A robotic mower charges through two metal faces in its front; I need that contact, 40,000 a year. The dock's sprung finger presses on it with 5 N and carries 3 A at 21 V. The mower may stop 4 mm off to either side and 3 mm off in height. Rain, wet grass and daily rubbing are normal.

Measure from the recess floor in the plastic bumper (x = 0, forward positive) and from the face of a screw boss behind it (z = 0). The finger's nominal point is 7 mm below z = 0. The recess ends 13 mm below. A slot through the recess floor, 9.6 mm wide, is open from z = 0.1 to z = -1.36. The boss takes a 2.9 mm screw from below, 14 mm behind the floor, and the same screw holds the wire's ring terminal. The contact goes in from the front.

One bent strip does it: a face for the finger and a tail that goes through the slot to the screw. I stamp it from 0.76 mm brass, which bends and conducts well, and plate it with nickel against corrosion and rubbing.

The face is 16 x 10 mm, centred 7.5 mm below the boss. The finger can then be 8 mm off to either side, and 4.5 mm up or 5.5 mm down, before it leaves the metal. The face lies wholly below the slot, so the recess floor behind it takes the 5 N and the bend isn't loaded.

The tail is 9 mm wide and slides through the slot with 0.3 mm on each side. Its 3.3 mm hole lies 14 mm back, and the strip ends 4.5 mm behind the hole's centre. Beside the hole (9 - 3.3) x 0.76 = 4.3 mm² remains, so 3 A is only 0.7 A/mm². The bend's inner radius equals the thickness, so that the brass doesn't crack. The face's corners are rounded by 1.5 mm.

CAD program (CadQuery, mm):

```python
"""Charging contact. The face lies on x = 0 and the tail under z = 0."""

import cadquery as cq

SMALL = dict(d=2.9, pilot=2.2, clear=3.3, boss=6.4)
CONTACT_X = 448
CONTACT_W = 16
CONTACT_H = 10
CONTACT_T = 0.76
CONTACT_SCREW_X = 434
CONTACT_TAIL = 9
CONTACT_NECK, CONTACT_END, CONTACT_R = 2.5, 4.5, 1.5

t, tail = CONTACT_T, CONTACT_X - CONTACT_SCREW_X

plate = (
    cq.Workplane("YZ")
    .center(0, -CONTACT_NECK - CONTACT_H / 2)
    .rect(CONTACT_W, CONTACT_H)
    .extrude(t)
    .edges("|X")
    .fillet(CONTACT_R)
)

contact = (
    cq.Workplane("XZ")
    .moveTo(-tail - CONTACT_END, 0)
    .lineTo(-t, 0)
    .tangentArcPoint((t, -2 * t), relative=False)
    .lineTo(t, -2 * t - 2)
    .lineTo(0, -2 * t - 2)
    .lineTo(0, -2 * t)
    .tangentArcPoint((-t, -t), relative=False)
    .lineTo(-tail - CONTACT_END, -t)
    .close()
    .extrude(CONTACT_TAIL / 2, both=True)
    .faces(">Z")
    .workplane(origin=(-tail, 0, 0))
    .hole(SMALL["clear"])
    .union(plate)
)

result = contact
```
